- Lets a knob turn on a centrifuge lid while it presses the lid down.
- Datum: the lid's flat face, on the common axis.
- Lid: anodised aluminium, flat from radius 20.5 to 25.2, then curving upward.
- Knob: neck 39.9 mm in diameter passes through; flange 47.5 mm in diameter presses from above.
- Force: about 70 N while turning, 400 N at speed, and 1.9 kN if the rotor is heated with the lid locked.
- The lid's height, and so its seal, depends on this part's even thickness.
- No grease here; low friction wanted, since the hand has only 2 N m to spend.
- -9 to 121 °C, ethanol, detergent.
- Quantity: 1,000 a year.

Dry, low friction and steam at 121 °C point to PTFE. It creeps under load, so I check the pressure: 1.9 kN on the 452 mm² between the flange's edge and the lid's bevelled bore is 4.2 MPa, and that only in misuse. In normal turning it is under 0.2 MPa.

The outside diameter is 49 mm. It reaches 0.75 mm past the flange, so the knob's edge never rubs the anodised lid, and it still lies within the flat. The 40.6 mm bore leaves 0.35 mm round the neck.

I make it 1 mm thick, a plain ring with no features, faced, turned, bored and parted off from tube. Turning gives the even thickness that the seal's height asks for.

The model, in FreeCAD:

```python
"""Slip washer."""

import FreeCAD as App
import Part
from FreeCAD import Vector

SLIP_D, SLIP_BORE, SLIP_H = 49, 40.6, 1
outer = SLIP_D
bore = SLIP_BORE
height = SLIP_H
z = 0

flat = Part.makeCylinder(outer / 2, height, Vector(0, 0, z))
flat = flat.cut(Part.makeCylinder(bore / 2, height, Vector(0, 0, z)))

result = flat
Part.show(result)
```
